- The upright of a free-standing frame in which a 4 L bag is filled through a funnel. Datum: the top of the base plate, at the post's front face.
- A closing plate goes on top, 1163 up.
- The base plate closes the foot, but for a 6 mm hole under the post's middle, which vents and drains the tube.
- A bag cradle is welded to the front face from 667 to 1081 up, and two funnel shelves at 1115 and 1158.
- The full bag and its carrier weigh 5.2 kg, and their centre of mass hangs about 153 in front of the post.
- The base ends about 127 in front of the post, so the load hangs outside it and only the stand's own weight keeps it from tipping.
- People carry the stand about. Wet floor, milk splashes, daily washing.
- 100 posts a year.

Strength hardly matters here: 51 N at 173 mm from the post's middle is 8.8 N m, and in a 40 mm square tube with a 3 mm wall that is under 2 MPa. Tipping decides. The load hangs 26 mm outside the base, so weight behind that line is useful, and a thicker post adds it without a further part or a larger base. The same weight at the back of the base would do more, as it would lie lower and further behind the line.

With a 3 mm wall the post weighs about 4 kg; at 1.5 mm it would weigh about 2. The extra mass stands 147 mm behind the tipping line. The stand can still be carried in one hand.

A square tube gives cradle and shelves a flat face to be welded to, which a round one wouldn't. It is stock 304 tube with 4 mm corners, sawn square to 1163 mm and pickled after welding. It has no holes, so the front face stays easy to wipe.

The part in build123d (millimetres):

```python
"""Stand post. The origin is the middle of its foot; the front face, the brief's datum, is at y = -20."""

from build123d import *

STAND_POST = 40
STAND_POST_R = 4
STAND_H = 1170
STAND_POST_T = 3  # a heavy wall, whose weight steadies the stand
BASE_T = 5
CAP_T = 2
STAND_POST_L = STAND_H - BASE_T - CAP_T


def slab(length, width, radius, z0, z1, mode=Mode.ADD):
    with BuildSketch(Plane.XY.offset(z0)) as outline:
        RectangleRounded(length, width, radius)
    extrude(outline.sketch, z1 - z0, mode=mode)


size = STAND_POST
wall = STAND_POST_T
length = STAND_POST_L
radius = STAND_POST_R

with BuildPart() as part:
    slab(size, size, radius, 0, length)
    slab(size - 2 * wall, size - 2 * wall, radius - wall, 0, length, Mode.SUBTRACT)

result = part.part
```
